A hose-tensioning rail has to be carried above a robot's elbow housing. Work in the rail's coordinates: x along it, zero at its front end and negative to the rear, z = 0 at its underside, y = 0 on its centre line.

The rail is 80 mm wide and has M6 threads underneath at x = −200, −320, −440 and −560. The housing's flat side is at y = −110, with M8 threads at (x, z) = (−540, −207), (−554, −118) and (−415, −97). The robot's lower arm sweeps past that side 16 mm away, and 12 mm away near the rail's level. At that level it comes from the rear, and at the end of its range its front edge stops at x = −365.

The part also holds a hose clamp on an upright face at y = −222, looking outward. The clamp's two M8 screws are at (−300, 88) and (−280, 28).

Someone may pull down with 400 N on the clamp, or on the rail at x = −15. Indoors; 1,500 a year.

Three faces are wanted: a deck under the rail, a leg down the housing and a tab for the clamp. One laser-cut blank with two bends gives all three without welding.

The hard case is 400 N on the rail at x = −15. Where the deck leaves the leg, at x = −400, that makes 154 N m. The deck is 95 mm wide and 8 mm thick there, so even without help from the rail it sees 152 MPa. S355 leaves good margin.

With 8 mm of sheet on the housing, the passing arm clears it by 8 mm at the screws and 4 mm near the rail. An M8 cap head is 8 mm high and would leave no gap, so the three leg holes are countersunk. The rail's screws come from below through plain 6.6 mm holes.

The tab is 90 mm wide and bent upward. It starts at x = −335, 30 mm forward of where the arm stops. Its M8 threads are tapped straight into the sheet, so the clamp needs no nuts. The leg has two openings cut in it.

CAD program (OpenSCAD, mm):

```openscad
// Saddle. In the rail's frame: a deck under the rail, a leg down the housing's side, and a tab for the fixed clamp.

$fn = 96;
eps = 0.01;

CLEAR_6 = 6.6;
CLEAR_8 = 9;
SUNK_HEAD = 2.24;
HOUSE_SIDE = -100;
SADDLE_SCREWS = [[-95, 185], [-95, 275], [45, 275]];  // x, z
CLAMP_HOLES = [[0, -32], [0, 32]];
CLAMP_THREAD = 8;
SHEET = 8;
RAIL_AT = [470, 10, 310];
RAIL_PITCH = 8.5;
RAIL_SCREWS = [for (k = [0:3]) [-200 - 120 * k, 0]];
SADDLE_TAB = -222;  // y
SADDLE_CLAMP = [-290, 58, -18];  // x, z, lean

side = HOUSE_SIDE - SHEET - RAIL_AT[1];
bend = 30;
back = -610;
front = -400;
tab = [SADDLE_CLAMP[0] - 45, SADDLE_CLAMP[0] + 45];

function unit(v) = v / norm(v);

// The arc of radius r that rounds corner p between its neighbours a and b.
function corner_arc(a, p, b, r) =
    let (u = unit(a - p), w = unit(b - p),
         angle = acos(u * w),
         centre = p + unit(u + w) * r / sin(angle / 2),
         from = p + u * r / tan(angle / 2) - centre,
         start = atan2(from[1], from[0]),
         turn = (u[0] * w[1] - u[1] * w[0] < 0 ? 1 : -1) * (180 - angle),
         steps = ceil($fn * abs(turn) / 360))
    [for (k = [0:steps]) centre + r * [cos(start + turn * k / steps), sin(start + turn * k / steps)]];

// A polygon [u, v], rounded where a corner has a radius [u, v, r].
module outline(corners) {
    n = len(corners);
    points = [for (c = corners) [c[0], c[1]]];
    polygon([for (i = [0:n - 1])
        each len(corners[i]) > 2
            ? corner_arc(points[(i + n - 1) % n], points[i], points[(i + 1) % n], corners[i][2])
            : [points[i]]]);
}

// Two circles [u, v, r] and what lies between their tangents.
module link(a, b) {
    hull()
        for (c = [a, b])
            translate([c[0], c[1]]) circle(c[2]);
}

// Sheet bent square, with its outer corner at the origin.
module angle_section(out, up, thick) {
    inside = thick * (thick > 10 ? 2 : 1.5);
    outline([[0, 0, inside + thick], [out, 0], [out, thick], [thick, thick, inside], [thick, up], [0, up]]);
}

module deck() {
    translate([0, 0, -SHEET])
        linear_extrude(SHEET)
            outline([[back, side + bend], [front, side + bend], [front, -50, 8], [tab[0], -50, 8],
                     [tab[0], SADDLE_TAB + bend], [tab[1], SADDLE_TAB + bend],
                     [tab[1], -120, 20], [-170, -40, 20], [-170, 45, 10], [back, 45, 10]]);
}

module leg() {
    translate([front, side, 0])
        rotate([-90, 0, 90])
            linear_extrude(front - back)
                angle_section(bend + eps, bend + eps, SHEET);
    translate([0, side + SHEET, 0])
        rotate([90, 0, 0])
            linear_extrude(SHEET)
                difference() {
                    outline([[front, -bend], [back, -bend], [back, -70, 10],
                             [-560, -236, 14], [-520, -236, 14], [front, -108, 14]]);
                    outline([[-440, -70, 10], [-525, -70, 10], [-515, -195, 10], [-440, -112, 10]]);
                    link([-549, -148, 10], [-544, -180, 10]);
                }
}

module clamp_tab() {
    translate([tab[0], SADDLE_TAB, -SHEET])
        rotate([90, 0, 90])
            linear_extrude(tab[1] - tab[0])
                angle_section(bend + eps, 112, SHEET);
}

module rail_holes() {
    for (spot = RAIL_SCREWS)
        translate([spot[0], spot[1], -SHEET - eps])
            cylinder(d = CLEAR_6, h = SHEET + 2 * eps);
}

// Tapped holes under a hose clamp.
module clamp_holes() {
    translate([SADDLE_CLAMP[0], SADDLE_TAB, SADDLE_CLAMP[1]])
        rotate([90, 0, 0])
            rotate(-SADDLE_CLAMP[2])
                for (spot = CLAMP_HOLES)
                    translate([spot[0], spot[1], -SHEET - eps])
                        cylinder(d = CLAMP_THREAD, h = SHEET + 2 * eps);
}

// the lower arm passes these heads
module sunk_holes() {
    rim = SUNK_HEAD * 8 / 2;
    rotate([0, -RAIL_PITCH, 0])
        translate(-RAIL_AT)
            for (spot = SADDLE_SCREWS)
                translate([spot[0], HOUSE_SIDE - SHEET - eps, spot[1]])
                    rotate([-90, 0, 0]) {
                        cylinder(d = CLEAR_8, h = SHEET + 2 * eps);
                        cylinder(r1 = rim + eps, r2 = 0, h = rim + eps);
                    }
}

difference() {
    union() {
        deck();
        leg();
        clamp_tab();
    }
    rail_holes();
    clamp_holes();
    sunk_holes();
}
```
